Cover the flat-twin petrol engine on a drone's nose, and let cooling air through. The datum is the crank's axis at the firewall's front face; sizes run forward.

The fuselage behind is 244 mm wide, 104 mm high above the axis and 150 mm deep below it. A plywood ring, 12 mm thick, stands on the firewall just inside that outline. The spinner's backplate, 102 mm across, starts at 240. Behind it turns a crank flange of 58 mm, which sinks about 4 mm in a 3 g landing.

The cylinder heads are 66 mm long and reach 117 mm to each side, the left centred at 105 and the right at 87. Their plug caps stick out further, but pull off. Exhaust pipes leave downward 75 mm either side of centre, as far forward as 118. The nose leg, 22 mm across, comes down at about 68. The cover must come off with the engine, pipes and leg in place, once the propeller and backplate are off. It meets heat, petrol and rain. We make 12 a year.

Engine heat and petrol settle the material: PPSU, formed over a plug with a 1.2 mm wall. The shell narrows steadily towards the front, so it leaves the plug forwards, and it comes off the aircraft the same way.

It ends at 237, 3 mm behind the backplate. The front hole is 76 mm across, 9 mm clear of the crank flange all round, which covers the 4 mm sink. Two inlets beside it, about 19 cm² each, feed the cylinders.

The heads reach almost as far out as the shell, so each side has a window, placed further forward on the left. The chin opening is 204 mm wide, reaches forward to 134 and runs out through the rear edge. Leg and pipes pass along it as the cowl slides off.

All openings are routed from four sides. Eight 3.2 mm holes lie 6 mm from the firewall, in the middle of the ring's thickness. The extra one on the left holds the edge beside the longer window.

The part in CadQuery (millimetres):

```python
"""Cowl."""

import math
import cadquery as cq

SLAB = 12
COVER_WALL = 1.2
COWL_ROWS = [(0.5, 123, 104.5, 4, 0, 150, 9), (60, 120, 101.7, 4, 0, 146, 7.5), (120, 117, 98, 3.8, 0, 138, 5), (165, 113, 90, 3.6, 0, 126, 3.6),
             (200, 108, 76, 3.4, 0, 104, 2.8), (222, 99, 63, 3.1, 0, 78, 2.5), (232, 86, 54, 2.8, 0, 60, 2.4), (237, 66, 48, 2.4, 0, 49, 2.2)]
COWL_SCREW_ANGLES, COWL_LEFT_SCREW = (36, -23, -40), -10
COWL_HOLE = 76  # behind the backplate, with room for the engine to sway on its mounts
WINDOWS = {-1: [(30, 44), (112, 44), (125, 32), (125, -36), (100, -54), (42, -54), (42, 16)],
           1: [(40, 44), (134, 44), (148, 30), (148, -34), (66, -100), (54, -100), (54, 16)]}
INLET = [(55, -9), (97, -9), (95, 22), (74, 40), (46, 40), (56, 16)]
CHIN_OPENING, COWL_CORNER = (134, 102), 5.5  # how far forward, half width


def sin(a):
    return math.sin(math.radians(a))


def cos(a):
    return math.cos(math.radians(a))


def row_at(rows, x):
    """A cover's row at any x, on curves that never overshoot the given rows."""
    k = min(max(sum(r[0] <= x for r in rows) - 1, 0), len(rows) - 2)
    step = rows[k + 1][0] - rows[k][0]
    t, out = (x - rows[k][0]) / step, []
    for i in range(1, len(rows[0])):
        rates = [(b[i] - a[i]) / (b[0] - a[0]) for a, b in zip(rows, rows[1:])]
        slopes = [rates[0], *(2 * p * q / (p + q) if p * q > 0 else 0 for p, q in zip(rates, rates[1:])), rates[-1]]
        out.append((1 + 2 * t) * (1 - t) ** 2 * rows[k][i] + t * (1 - t) ** 2 * step * slopes[k]
                   + t * t * (3 - 2 * t) * rows[k + 1][i] + t * t * (t - 1) * step * slopes[k + 1])
    return out


def skin_point(rows, x, angle, depth=0):
    """A point of a cover's section at x, round from the left side, so deep under its outer face."""
    def outer(x, angle):
        half, high, full, lean, *below = row_at(rows, x)
        if sin(angle) < 0:
            high, full = below
        r = (abs(cos(angle)) ** full + abs(sin(angle)) ** full) ** (-1 / full)
        return cq.Vector(x, half * r * cos(angle) * (1 - lean * r * sin(angle)), high * r * sin(angle))

    normal = (outer(x, angle + 0.1) - outer(x, angle - 0.1)).cross(outer(x + 0.1, angle) - outer(x - 0.1, angle)).normalized()
    flat = cq.Vector(0, normal.y, normal.z)
    point = outer(x, angle) - flat * (depth / flat.Length ** 2)
    return cq.Vector(x, point.y, 0) if angle in (0, 180) else point


def cover_section(rows, x, depth=0):
    points = [skin_point(rows, x, a, depth) for a in range(-90, 270, 6)]
    curve = cq.Edge.makeSpline(points, periodic=True, parameters=list(range(len(points) + 1)))
    return cq.Wire.assembleEdges([curve])


def stations(rows, step):
    """Where a cover is lofted: at each row, and evenly between."""
    xs = [r[0] for r in rows]
    return [a + (b - a) * k / n for a, b in zip(xs, xs[1:]) for n in [max(round((b - a) / step), 1)] for k in range(n)] + xs[-1:]


COWL_SEAT = SLAB / 2  # the cowl's screws stand in the middle of its ring
COWL_STEP = 16


def cowl_screws():
    """The seats of the cowl's screws on its outer face: one on top, three on each side, and one more by the long left window."""
    def seat(angle, side=1):
        here = skin_point(COWL_ROWS, COWL_SEAT, angle)
        around = skin_point(COWL_ROWS, COWL_SEAT, angle + 0.5) - skin_point(COWL_ROWS, COWL_SEAT, angle - 0.5)
        out = around.cross(skin_point(COWL_ROWS, COWL_SEAT + 1, angle) - here).normalized()
        return cq.Vector(here.x, side * here.y, here.z), cq.Vector(out.x, side * out.y, out.z)
    return [seat(90), *(seat(a, side) for side in (1, -1) for a in COWL_SCREW_ANGLES), seat(COWL_LEFT_SCREW)]


def cowl_room():
    end = COWL_ROWS[-1][0]
    xs = [-12, *stations(COWL_ROWS, COWL_STEP)[:-1], end - COVER_WALL]
    return cq.Workplane(obj=cq.Solid.makeLoft([cover_section(COWL_ROWS, x, COVER_WALL) for x in xs]))


cowl = cq.Workplane(obj=cq.Solid.makeLoft([cover_section(COWL_ROWS, x) for x in stations(COWL_ROWS, COWL_STEP)]))
cowl = cowl.cut(cowl_room())

# the engine's hole and the inlets beside it
front = cq.Workplane("YZ", origin=(COWL_ROWS[-1][0] + 1, 0, 0))
cowl = cowl.cut(front.circle(COWL_HOLE / 2).extrude(-38))
for j in (1, -1):
    inlet = front.polyline([(j * y, z) for y, z in INLET]).close().extrude(-38).edges("|X").fillet(COWL_CORNER)
    cowl = cowl.cut(inlet)

# the side windows
for j in (1, -1):
    window = (
        cq.Workplane("XZ", origin=(0, j * 125, 0))
        .polyline(WINDOWS[j]).close()
        .extrude(j * 26)
        .edges("|Y").fillet(COWL_CORNER)
    )
    cowl = cowl.cut(window)

# the chin opening
chin = (
    cq.Workplane("XY", origin=(0, 0, -151))
    .moveTo((CHIN_OPENING[0] - 20) / 2, 0)
    .rect(CHIN_OPENING[0] + 20, 2 * CHIN_OPENING[1])
    .extrude(38)
    .edges("|Z").fillet(14)
)
cowl = cowl.cut(chin)

# the screw holes
for here, out in cowl_screws():
    cowl = cowl.cut(cq.Workplane(cq.Plane(here + out * 2, normal=out * -1)).circle(3.2 / 2).extrude(6))

result = cowl
```
